This part keeps a fibre ferrule pressed against a lens block inside an optical plug, for the life of the cable. Datum: plug tip x=0, underside z=0, centreline y=0; mm.
- Force: about 10 N along the fibre axis, z=5.15.
- Lens block: front face x=32 up to z=5.2, from where it leans back to x=32.3 at the top, z=6.55; 8 wide. A catch on the front is 3 wide, z=4.2–5.2, and stands out 0.4. Its underside is flat, and its upper side slopes from the face at z=5.2 out to the full 0.4 at z=4.4.
- Ferrule: rear face x=47.5, 7 wide, 3 high, centred on the axis. The fibres leave it in a band 3 wide.
- Room: board top z=3.25, roof z=7.6, side walls |y|=4.35 behind x=41.
- Fitting: pushed on from above by hand, after the ferrule is in place.
- Temperature: up to 85 °C.
- Yearly need: 200,000.

A bent strip of 0.25 mm stainless 301 spring steel fits over the top, where only about 1 mm is free. Its back lies at z=7.2 to 7.45 and leaves 0.15 mm under the roof.

The front leg has a 3.4 mm window that snaps over the lens block's catch. The rear leg leans in at 30° to a knee, which presses the ferrule 0.3 mm below the fibre axis as formed, so it hardly tips the ferrule. As formed, the knee sits 0.45 mm inside the ferrule's rear face. That deflection makes the force, which I estimate at 10 N and must still test.

Below the knee the leg flares out again, so the clip opens itself when pushed down. A 3.4 mm fork in the rear leg lets the fibres through and leaves two 1.8 mm tines. Bends have a 1 mm inner radius, four thicknesses, to avoid cracks in the hard strip.

The model, in CadQuery:

```python
"""Ferrule clip."""

import math
import cadquery as cq

CARD_T = 1
CARD_Z = 2.25
PLAY = 0.1
GAP = 0.2
SEAM = CARD_Z + CARD_T
CEILING = 7.6
ORGANIZER_X = 55
FERRULE_X = 39.5
FERRULE_L = 8
LENS_X = 32
BEAM_Z = SEAM + 1.9
CLIP_T, CLIP_BEND, CLIP_W, CLIP_Z, CLIP_BITE, CLIP_LEAN, CLIP_FLARE = 0.25, 1, 7, 7.2, 0.45, 30, 1.3  # presses the ferrule with 10 N
KNEE_Z, FORK_X, FORK_W = BEAM_Z - 0.3, FERRULE_X + FERRULE_L - 1, 3.4
CATCH_W = 3
CATCH_Z = 4.2
CATCH_H = 1


def bay(x0, x1, half, z0, z1):
    """A block that is symmetric about the module's axis."""
    return cq.Workplane("XY", origin=(x0, 0, z0)).box(x1 - x0, 2 * half, z1 - z0, centered=(False, True, False))


def strip(path, thickness, radius):
    """The section of a strip that is bent along a middle line."""
    middle_radius = radius + thickness / 2
    headings = [math.atan2(z1 - z0, x1 - x0) for (x0, z0), (x1, z1) in zip(path, path[1:])]

    def left(point, heading, distance):
        return point[0] - distance * math.sin(heading), point[1] + distance * math.cos(heading)

    def side(shift):
        """The start, three points for each bend, and the end of a line beside the middle line."""
        points = [left(path[0], headings[0], shift)]
        for corner, a, b in zip(path[1:], headings, headings[1:]):
            bend = math.copysign(middle_radius, b - a)
            centre = left(corner, (a + b) / 2, bend / math.cos((b - a) / 2))
            points += [left(centre, heading, shift - bend) for heading in (a, (a + b) / 2, b)]
        return points + [left(path[-1], headings[-1], shift)]

    out, back = side(thickness / 2), side(-thickness / 2)[::-1]
    section = cq.Workplane("XZ").moveTo(*out[0])
    for start, middle, end in zip(out[1::3], out[2::3], out[3::3]):
        section = section.lineTo(*start).threePointArc(middle, end)
    section = section.lineTo(*out[-1]).lineTo(*back[0])
    for start, middle, end in zip(back[1::3], back[2::3], back[3::3]):
        section = section.lineTo(*start).threePointArc(middle, end)
    return section.lineTo(*back[-1]).close()


def clip_path():
    """The clip's middle line. The rear leg leans in to a knee that presses the ferrule close to its axis, and flares out as a lead-in."""
    front, z, lean = LENS_X - CLIP_T / 2, CLIP_Z + CLIP_T / 2, math.radians(CLIP_LEAN)
    knee = FERRULE_X + FERRULE_L + CLIP_T / 2 - CLIP_BITE - (CLIP_BEND + CLIP_T / 2) * (1 / math.cos(lean) - 1)
    return [(front, CATCH_Z - 0.7), (front, z), (knee + (z - KNEE_Z) * math.tan(lean), z), (knee, KNEE_Z), (knee + CLIP_FLARE * math.tan(lean), KNEE_Z - CLIP_FLARE)]


clip = (
    strip(clip_path(), CLIP_T, CLIP_BEND)
    .extrude(CLIP_W / 2, both=True)
    .cut(bay(LENS_X - 1, LENS_X + 1, CATCH_W / 2 + GAP, CATCH_Z, CATCH_Z + CATCH_H + PLAY))  # window for the catch
    .cut(bay(FORK_X, ORGANIZER_X, FORK_W / 2, SEAM, CEILING))  # fork for the fibres
)

result = clip
```
